Background: after each cut, this spring pushes the two handles of hand snips apart. Datum: the handle pivot, x toward the butt along each handle, y toward that handle's back.

- Sits on a 10 mm bush at the pivot, in a space 9.8 mm wide.
- Works between the two handles, which are channels 6.8 mm wide inside. Each channel's back is about 17 mm from the x axis at x = 46.
- A blade tail 6 mm thick fills most of each channel round (28, 11) and reaches about 6.5 mm below that point. The spring must pass it without touching.
- The angle between the handles runs from 34° open to 3° shut.
- Force felt 120 mm behind the pivot: 1 to 10 N over the whole stroke.
- Wet work, oiled joints.
- 200,000 a year.

A torsion spring fits round the bush and leaves the channels to the blade tails. It is formed from 2 mm spring wire, stress relieved and given a black, oiled finish.

The coil has a mean diameter of 12.8 mm, so 10.8 mm inside, and stays clear of the bush as it winds tighter. About 3.5 turns make it 9.2 mm long, inside the 9.8 mm space.

Each leg bends in to the middle of its channel, passes under the blade tail and rises to a heel that seats in the channel's back at x = 46, about 49 mm from the pivot.

With the legs' own bending counted as 0.76 turn, the rate is 206,000 × 2⁴ / (64 × 12.8 × 4.26) = 940 N·mm per radian. Over 31° that adds about 510 N·mm, or 4 N at the hand. The legs are bent further than they sit, to give an estimated 2 N open and 6 N shut, still to be tested.

The part in CadQuery (millimetres):

```python
"""Spring, drawn as it sits with the handles 20° apart, not as it is when free. Origin at the handle pivot, x along the centre line between the handles."""

import cadquery as cq
from math import acos, atan2, cos, degrees, hypot, radians, sin

SPREAD = 10  # each handle to the centre line
WIRE, COIL_R, COIL_TURNS, COIL_PITCH = 2, 6.4, 3, 2.05
HIP, KNEE, HEEL, TOE, LEG_BEND_R = (7.5, 5.2), (31.5, 2.2), (46, 16.7), (50.5, 14.4), 4
LEG_START = degrees(atan2(HIP[1], HIP[0]) + acos(COIL_R / hypot(*HIP)))  # where a leg leaves the coil
COIL_WRAP = 360 * (COIL_TURNS + 1) - 2 * (LEG_START + SPREAD)
COIL_H = COIL_PITCH * COIL_WRAP / 360


def polar(radius, angle):
    return radius * cos(radians(angle)), radius * sin(radians(angle))


def spring_leg():
    """The upper leg. It passes under the blade's tail, between the handle's walls, and its heel is seated in the back of the channel."""
    points = [
        cq.Vector(*polar(COIL_R, LEG_START), COIL_H / 2),
        cq.Vector(*HIP, COIL_H / 2),
        cq.Vector(*KNEE, 0),
        cq.Vector(*HEEL, 0),
        cq.Vector(*TOE, 0),
    ]
    leg = cq.Wire.makePolygon(points).fillet(LEG_BEND_R)
    return leg.rotate(cq.Vector(0, 0, 0), cq.Vector(0, 0, 1), SPREAD)


leg = spring_leg()
coil = cq.Wire.makeHelix(
    COIL_PITCH, COIL_H, COIL_R, center=cq.Vector(0, 0, -COIL_H / 2), lefthand=True
).rotate(cq.Vector(0, 0, 0), cq.Vector(0, 0, 1), -LEG_START - SPREAD)
lower_leg = leg.rotate(cq.Vector(0, 0, 0), cq.Vector(1, 0, 0), 180)
wire = cq.Wire.assembleEdges([*lower_leg.Edges(), *coil.Edges(), *leg.Edges()])

result = (
    cq.Workplane(cq.Plane(origin=wire.startPoint(), xDir=(0, 0, 1), normal=wire.tangentAt(0)))
    .circle(WIRE / 2)
    .sweep(wire, transition="transformed")
)
```
